A row of four suction cups sits on a 20 mm square slotted bar with edges rounded to 1.5 mm, above a 5 mm plate that a pneumatic slide lifts. The bar has to stand clear of the plate so that tubes can pass between them.

Requirements:
- Keep the bar's underside 6 mm above the plate.
- Fit round the two M4 screws that join plate and bar. They stand on the bar's centre line, 20 mm either side of the row's middle, and enter a slot whose mouth is 6 mm wide.
- Stay on the plate, whose front edge is 9 mm ahead of the screws.
- Let 4 mm tubes enter the gap 45 mm either side of the middle.
- Carry the slide's full push if the row is blocked: 247 N (25 mm bore less 10 mm rod, at 0.6 MPa), acting at the cups, 31 mm ahead of the screws.
- Indoor use. 80 a year.

The push acts ahead of the screws, so the bar tries to tip forwards over the front edge of its supports. The farther forward that edge lies, the less the screws have to hold.

I therefore make each support a plain ring 18 mm across, which reaches exactly to the plate's front edge. The bar's flat underside begins 8.5 mm ahead of the screws. The cups overhang that edge by 31 − 8.5 = 22.5 mm, and each screw takes 247 × 22.5 / 8.5 / 2 = 327 N, little for an M4. A ring of 8 mm would raise that to 834 N, and would have only 1 mm to bear on at each side of the bar's slot.

Two separate rings leave the gap open for the tubes. Their outer edges end 29 mm from the middle, 14 mm short of the nearest tube.

The height is 6 mm and the bore 4.5 mm, for the M4 screw. Being round, the ring fits at any angle. It is turned and drilled from 6061-T6 bar, which needs no tooling and adds little weight to a moving row.

CAD program (CadQuery, mm):

```python
"""Bar spacer."""

import cadquery as cq

CLEARANCE = {3: 3.4, 4: 4.5, 5: 5.5, 6: 6.6, 8: 9, 10: 11}
SHEET = 2
SLIDE_NOSE = -862
SLIDE_STROKE = 250
SLIDE_GAP = 3.5
SLIDE_YOKE = 12
LOWER_TOP = SLIDE_NOSE - SLIDE_GAP - SLIDE_STROKE - SLIDE_YOKE
ROWS_W = -1020
CUP_GAP = 81
CUP_HEIGHT = 18
CUP_HEX = 3
STEM_LENGTH = 18
BAR_SIZE = 20
SPACER_D = 18
TONGUE_FACE = CUP_GAP / 2 + CUP_HEIGHT + CUP_HEX + STEM_LENGTH
BAR_MIDDLE = TONGUE_FACE + SHEET + BAR_SIZE / 2
BAR_W = [ROWS_W + BAR_MIDDLE, ROWS_W - BAR_MIDDLE]
SPACER_HEIGHT = BAR_W[1] - BAR_SIZE / 2 - LOWER_TOP

bore = CLEARANCE[4]
outside = SPACER_D
height = SPACER_HEIGHT

ring = cq.Workplane("XY").circle(outside / 2).circle(bore / 2).extrude(height)

result = ring
```
